- Holds the upper edge of a forklift's plastic rear shell, so that no screw shows there.
- Datum: the top of a fixed upright boss, 20 mm across, on its axis.
- The shell is 4 mm ABS. Its edge lies 47 mm behind the axis, with its underside about 1 mm above the datum. From there it slopes down to the rear at 3 degrees.
- The shell comes forward 16 mm too high, then drops into place.
- A top cover goes on last; its underside lies 0.1 mm above the boss.
- Load: a hand's pull of 100 N to the rear. The shell comes off for service.
- Nothing may mark the shell's outside.
- 400 a year, two to a truck.

A hole that drops over the boss needs no tool and no moving part. The piece is a strip of 2 mm DC01, 40 mm wide, laser-cut and bent once.

Its rear 50 mm is bonded under the shell, which leaves the outside clean. The pull of 100 N over 2,000 mm2 is 0.05 MPa of shear in the bond.

Ahead of the bond the strip dips at 8 degrees, so its upper face passes the boss about 7 mm below the top. If the shell is lifted, the strip meets the top cover while the boss still stands in the hole. The cover is thus the lock.

The hole is 22 mm, which gives the formed shell 1 mm of freedom to each side. The dip takes some of it fore and aft, where 0.6 mm is left to the rear and 0.9 mm forward. The hole leaves 9 mm of steel on either side and 11 mm to the tip.

The model, in CadQuery:

```python
"""Shell tongue. Bonded under the floor of the shell's recess; it hooks over a latch boss, and the top cover keeps it there.

x runs forward and z up from the truck's own origin; the datum, the top of the boss on its axis, is at (513, 0, 1265.9).
"""

import math
import cadquery as cq

WALL = 4
SHELL_X = 70
SHELL_Z = 300
SHELL_BOW, SHELL_LEAN, SHELL_NOSE, SHELL_TURN = 2250, 23.5, 150, 87
BOW_LENGTH = SHELL_BOW * math.radians(SHELL_LEAN)
RECESS = 20
TONGUE_T = 2
TONGUE_ALONG = (1110, 1160)
TONGUE_DIP = 8
GLUE_LINE = 0.12
TOP_LATCH_AT = (513, 229)


def sin(a):
    return math.sin(math.radians(a))


def cos(a):
    return math.cos(math.radians(a))


def tan(a):
    return math.tan(math.radians(a))


def crown(length):
    """The plane across the rear shell at a length along its crown: x to the left, y out of the skin."""
    bow, nose = BOW_LENGTH, SHELL_NOSE * math.radians(SHELL_TURN - SHELL_LEAN)
    lean = min(SHELL_LEAN, SHELL_LEAN * length / bow)
    angle, run = min(SHELL_TURN, lean + math.degrees(max(0, length - bow) / SHELL_NOSE)), max(0, length - bow - nose)
    x = SHELL_X + SHELL_BOW - (SHELL_BOW - SHELL_NOSE) * cos(lean) - SHELL_NOSE * cos(angle) + run * sin(angle)
    z = SHELL_Z + (SHELL_BOW - SHELL_NOSE) * sin(lean) + SHELL_NOSE * sin(angle) + run * cos(angle)
    return cq.Plane(origin=(x, 0, z), xDir=(0, 1, 0), normal=(sin(angle), 0, cos(angle)))


def below(point, tilt, depth):
    """The point at a depth under another, square to a face that dips forward by the tilt."""
    return point - cq.Vector(sin(tilt), 0, cos(tilt)) * depth


root, knee = (crown(length).toWorldCoords((0, -RECESS - WALL - GLUE_LINE / 4)) for length in TONGUE_ALONG)
eye, tip = (cq.Vector(x, 0, knee.z - (x - knee.x) * tan(TONGUE_DIP)) for x in (TOP_LATCH_AT[0], TOP_LATCH_AT[0] + 22))

# The underside, one sheet thickness below the top face
rear_tilt = SHELL_TURN - 90
root_under = below(root, rear_tilt, TONGUE_T)
knee_under = below(knee, (TONGUE_DIP + rear_tilt) / 2, TONGUE_T / cos((TONGUE_DIP - rear_tilt) / 2))
tip_under = below(tip, TONGUE_DIP, TONGUE_T)

tongue = (
    cq.Workplane("XZ")
    .polyline([(v.x, v.z) for v in (tip, knee, root, root_under, knee_under, tip_under)])
    .close()
    .extrude(20, both=True)
    .edges(cq.selectors.NearestToPointSelector(knee.toTuple()))
    .fillet(2 * TONGUE_T)
    .edges(cq.selectors.NearestToPointSelector(knee_under.toTuple()))
    .fillet(TONGUE_T)
)

latch_hole = (
    cq.Workplane(cq.Plane(origin=eye, xDir=(0, 1, 0), normal=(sin(TONGUE_DIP), 0, cos(TONGUE_DIP))))
    .circle(11)
    .extrude(5, both=True)
)

result = tongue.cut(latch_hole)
```
